- In a small lock for furniture, this pin centres a hollow key as it turns.
- The key has a 6 mm stem with a 3.2 mm bore, 8 mm deep. Its end runs 0.2 mm above the lock plate.
- The plate is brass, 1.5 mm thick, with a 5 mm hole on the key's axis. Its far face is seen when the drawer or lid is open, so nothing may stand out there.
- Driving the bolt takes about 5 N, which can bear sideways on the pin.
- It must stay fixed for the life of the lock, indoors and without care.
- Production: 80 a year.

The key's bore calls for a 3 mm pin, which leaves 0.1 mm all round. The plate's hole is wider, so the pin gets a foot of 4.9 mm diameter and 1.5 mm length. The 0.05 mm gap round it draws in solder, and the wide foot offers 23 mm² of joint where a plain 3 mm pin would have 14.

The foot is as thick as the plate and ends flush on both sides. The seen face can then be polished smooth, and the key's stem turns freely just above the other.

The pin stands 3.5 mm above the plate, so 3.3 mm of it enters the key. A 5 N side load at the tip gives 5 x 3.5 / 2.65 mm³ ≈ 7 MPa, which is trivial for brass.

It is turned from free-cutting brass bar in one set-up, and brass solders readily to the plate.

The model, in OpenSCAD:

```openscad
// Key pin.

$fn = 96;

PLATE_T = 1.5;
PIN_D = 3;
SOLDER_GAP = 0.05;
KEY_PIN_L = 5;
KEY_PIN_FOOT = 5;

// Its foot is soldered into the lock plate, flush with the face.
module shouldered_pin(diameter, foot, length) {
    cylinder(r = foot / 2 - SOLDER_GAP, h = PLATE_T);
    cylinder(d = diameter, h = length);
}

shouldered_pin(PIN_D, KEY_PIN_FOOT, KEY_PIN_L);
```
